This is the moving iron of a needle-driving magnet, swinging about 100 times a second. Datum is its hinge line, at the level of the bar's upper face.

A leaf spring lies on that face. Its free part ends 4 mm in front of the hinge, and an M4 screw 8.8 mm in front clamps it, reaching 4.6 mm into the bar. Nothing may stick out below.

Two magnet poles, 10 mm across, lie under the bar at 10.9 and 32.9 mm; the bar strikes the front one. Pole height can be set to suit the bar. A needle bar hangs from the front end by a grommet made for a 3.2 mm pin, at the tube's axis, 52.6 mm in front. The tube is 8 mm across. The needle loads the pin with up to 4.5 N. Quantity: 400 a year.

The bar closes the magnetic circuit, so it is mild steel S235, blackened. Flat bar of 8 × 5 mm gives 40 mm² for the flux and weighs about 14 g; more section would slow the beat. The 5 mm also holds the 4.6 mm of screw with the tip inside.

It starts where the spring's free part ends, at 4 mm, and is 45 mm long. It therefore reaches past both poles lengthwise, though at 8 mm wide it leaves up to 1 mm of each uncovered on either side, and ends 3.6 mm short of the tube's axis.

The pin is turned from the same bar on its centre line, so there is no joint to shake loose. It is 3.2 mm across and 8 mm long, with its middle 0.4 mm past the tube's axis. The 4.5 N at the pin's far end gives 4.5 × 8 / 3.2 mm³ = 11 MPa. The M4 hole is tapped right through, and the edges are rounded 0.3 mm.

CAD program (OpenSCAD, mm):

```openscad
// Armature bar. The origin is the middle of its rear end face, 4 mm in front of
// the hinge line and 2.5 mm below it; x runs to the front, z up.

$fn = 96;

M4 = 4;
EDGE = 0.3;
FLEX_L = 8;
BAR_L = 45;
BAR_W = 8;
BAR_T = 5;
BAR_BACK = FLEX_L / 2;
PIN_D = 3.2;  // takes a standard needle bar grommet
PIN_L = 8;
BAR_SCREW = 8.8;

eps = 0.01;

module bar() {
    hull()
        for (x = [EDGE, BAR_L - EDGE],
             y = [-1, 1] * (BAR_W / 2 - EDGE),
             z = [-1, 1] * (BAR_T / 2 - EDGE))
            translate([x, y, z])
                sphere(r = EDGE);
}

module pin() {
    translate([BAR_L, 0, 0])
        rotate([0, 90, 0])
            rotate_extrude()
                polygon([
                    [0, -eps],
                    [PIN_D / 2, -eps],
                    [PIN_D / 2, PIN_L - EDGE],
                    [PIN_D / 2 - EDGE, PIN_L],
                    [0, PIN_L]
                ]);
}

difference() {
    union() {
        bar();
        pin();
    }
    translate([BAR_SCREW - BAR_BACK, 0, 0])
        cylinder(d = M4, h = BAR_T + 2 * eps, center = true);
}
```
